- Make 40 a year of the fixed ring that closes a turret's pan bearing against rain and jets (IP66).
- Datum: upper face of the bearing housing, up positive. The housing is 208 mm across, with a 150 mm bore and four M5 threads on a 166 mm circle.
- Inside that bore, a shim on the bearings' outer rings has its top at -7. It is ground to fit at assembly. The ring must press on it.
- Eight M6 screws, each with an O-ring under its head, come up from inside the turret's base through 6.6 mm holes in the housing. They lie on a 190 mm circle, the nearest two 22.5° either side of each M5 thread, and need threads here.
- A shaft with a 110 mm land turns in the middle. Its lip seal is 110 x 130 x 12 mm.
- A V-ring for a 140 mm seat, 8 mm high when fitted, runs on the flat underside of a turning table at +31.
- The table's skirt has a 219 mm bore and ends at +27.
- Both seals are changed from above.

Water that gets under the table has to leave without reaching a seal's lip. The ring's top therefore has no rim, and both seals sit on a collar that stands 6.5 mm above it.

The collar is 140 mm outside for the V-ring and 130 mm inside for the lip seal, which leaves a 5 mm wall. It ends 1.5 mm below the table. The top face lies at +23, which gives the V-ring its 8 mm.

Below, a pilot 149.95 mm across enters the housing and presses the shim, so the ring clamps the bearings as well. The pilot is 7 mm long and would only touch a shim at -7, so the shim is ground to hold the ring 0.01 to 0.03 mm off the housing until the screws are tight. An O-ring in the pilot seals the joint.

The ring is turned from 6061 tube and painted. The pilot, the face that lands on the housing and both seal seats stay bare: the pilot has only 0.025 mm of room a side, less than a coat of paint. Four M5 screws go through from above. The eight M6 threads are blind, 12 mm deep from below, so no water comes down through them. Outside the pilot's O-ring, though, the joint is open to rain, which can reach the M6 holes in the housing and run down toward the base. The O-rings under those screws' heads stop it there, so plain screws won't do.

The part in FreeCAD (millimetres):

```python
"""Lower seal ring. Heights count from the turret's foot: the datum, the housing's upper face, lies at z = 357."""

import math
import FreeCAD as App
import Part
from FreeCAD import Vector

EDGE = 0.5  # lead-in on turned and bored edges
PLAY = 0.025
GLAND_DEPTH = 1.6
GLAND_WIDTH = 2.8
HOUSING_TOP = 357
LOWER_RING_D = 216
LOWER_RING_TOP, COLLAR_TOP, PAN_SEAL_SEAT = 380, 386.5, 372
V_RING = (140, 6.5, 8)  # V-140L: seat, section, fitted height
PAN_BEARING = (100, 150, 24)  # 7020
PAN_SEAL = (110, 130, 12)
SHIM = 1
PAN_BEARING_TOP = 349
UP = Vector(0, 0, 1)
PITCH = {3: 0.5, 4: 0.7, 5: 0.8, 6: 1, 8: 1.25, 10: 1, 12: 1.75, 14: 1, 20: 1.5}
CLEARANCE = {3: 3.4, 4: 4.5, 5: 5.5, 6: 6.6, 8: 9}
DRILL_POINT = 140


def ring(count, d, z=0, start=0):
    """Places on a bolt circle."""
    angles = [math.radians(start + 360 * k / count) for k in range(count)]
    return [Vector(d / 2 * math.cos(a), d / 2 * math.sin(a), z) for a in angles]


def through(places, screw, thickness):
    """Clearance holes in a piece that lies on the tapped holes at places."""
    return [Part.makeCylinder(CLEARANCE[screw] / 2, thickness, p, UP) for p in places]


def tapped(places, d, depth):
    """Tapped holes that go up from places, each with its drilled core and drill point."""
    core, core_depth = d - PITCH[d], depth + 2 * PITCH[d]
    point = core / 2 / math.tan(math.radians(DRILL_POINT / 2))
    tools = []
    for p in places:
        thread = Part.makeCylinder(d / 2, depth, p, UP)
        drill = Part.makeCylinder(core / 2, core_depth, p, UP)
        tip = Part.makeCone(core / 2, 0, point, p + Vector(0, 0, core_depth), UP)
        tools.append(thread.multiFuse([drill, tip]).removeSplitter())
    return tools


def section(*corners):
    """Half section of a round piece through corners (r, z) or (r, z, chamfer)."""
    points = [Vector(c[0], 0, c[1]) for c in corners]
    outline = []
    for i, corner in enumerate(corners):
        here = points[i]
        if len(corner) == 3:
            for other in (points[i - 1], points[(i + 1) % len(points)]):
                outline.append(here + (other - here).normalize() * corner[2])
        else:
            outline.append(here)
    return Part.Face(Part.makePolygon(outline + outline[:1]))


def gland(bore, z):
    """Section of the O-ring groove in a pilot that enters that bore."""
    floor, low, high = bore / 2 - GLAND_DEPTH, z - GLAND_WIDTH / 2, z + GLAND_WIDTH / 2
    return section((floor, low), (bore / 2, low), (bore / 2, high), (floor, high))


NECK_SPOTS = ring(8, 190, HOUSING_TOP, 22.5)  # the screws come up from inside the base
RING_SPOTS = ring(4, 166, HOUSING_TOP)
RING_GLAND = HOUSING_TOP - 4
NECK_TAPS = tapped(NECK_SPOTS, 6, 12)
LOWER_RING_HOLES = through(RING_SPOTS, 5, LOWER_RING_TOP - HOUSING_TOP)


def lower_seal_ring_section():
    """Water runs off its top, which has no rim; both seals sit on the raised collar and are changed from above."""
    outer, pilot, seal, collar, foot = LOWER_RING_D / 2, PAN_BEARING[1] / 2 - PLAY, PAN_SEAL[1] / 2, V_RING[0] / 2, PAN_BEARING_TOP + SHIM
    return section(
        (seal, COLLAR_TOP, 2 * EDGE), (collar, COLLAR_TOP, EDGE), (collar, LOWER_RING_TOP), (outer, LOWER_RING_TOP, 2 * EDGE),
        (outer, HOUSING_TOP, 2 * EDGE), (pilot, HOUSING_TOP), (pilot, foot, EDGE), (seal - 3, foot, EDGE), (seal - 3, PAN_SEAL_SEAT), (seal, PAN_SEAL_SEAT))


lower = lower_seal_ring_section().revolve(Vector(0, 0, 0), UP, 360)
lower = lower.cut(gland(PAN_BEARING[1], RING_GLAND).revolve(Vector(0, 0, 0), UP, 360))
lower = lower.cut(LOWER_RING_HOLES + NECK_TAPS)

result = lower.removeSplitter()
Part.show(result)
```
